A 3.5 kg wire feeder sits on a machined aluminium shelf on a welding robot, and the two must be insulated from each other because the wire can carry welding voltage. The feeder's foot is 116 x 94 mm with 8 mm corner radii. Two M8 screws, tightened to 8 N m, pass through it 12 mm from one long edge, at 15 and 100 mm from the same short edge. Each runs in an insulating bush, 11 mm outside, that reaches 2 mm below the foot. Wire height allows 3 mm between foot and shelf. Indoor use with grinding dust; 300 a year.

The gap is 3 mm, so a flat sheet fills it. Acetal insulates, takes up little water and is stiff enough to be clamped. The two screws press with about 5 kN each at 8 N m; spread over the foot that is roughly 1 MPa on average. A laser cuts the outline and both holes in one go, with no tool to pay for.

The pad is 120 x 98 mm with 10 mm corners, so it stands out 2 mm all round the foot. Dust lying on the edge then has a longer way to bridge, and a foot set down slightly askew still doesn't touch the shelf.

The holes are 11.2 mm, to let the bushes in. Each bush reaches 2 mm into the 3 mm sheet: bush and pad overlap, so the screw has no straight line to the foot, and the bush can't bottom on the shelf before the feeder is clamped.

CAD program (CadQuery, mm):

```python
"""Feeder pad. With the bushes round its screws, it insulates the feeder and the wire from the robot.
The foot's two edges from which the screws are measured lie at x = -60 and y = -60; z = 0 is the shelf."""

import cadquery as cq

FEEDER_SCREWS, FEEDER_PAD_T = [(-45, -48), (40, -48)], 3
BUSH_D = 11


def feeder_foot(thick, grow=0):
    u0, u1, v0, v1, r = -60, 56, -60, 34, 8
    return (
        cq.Workplane("XY")
        .moveTo((u0 + u1) / 2, (v0 + v1) / 2)
        .rect(u1 - u0 + 2 * grow, v1 - v0 + 2 * grow)
        .extrude(thick)
        .edges("|Z")
        .fillet(r + grow)
    )


result = (
    feeder_foot(FEEDER_PAD_T, 2)
    .faces(">Z")
    .workplane(origin=(0, 0, 0))
    .pushPoints(FEEDER_SCREWS)
    .hole(BUSH_D + 0.2)
)
```
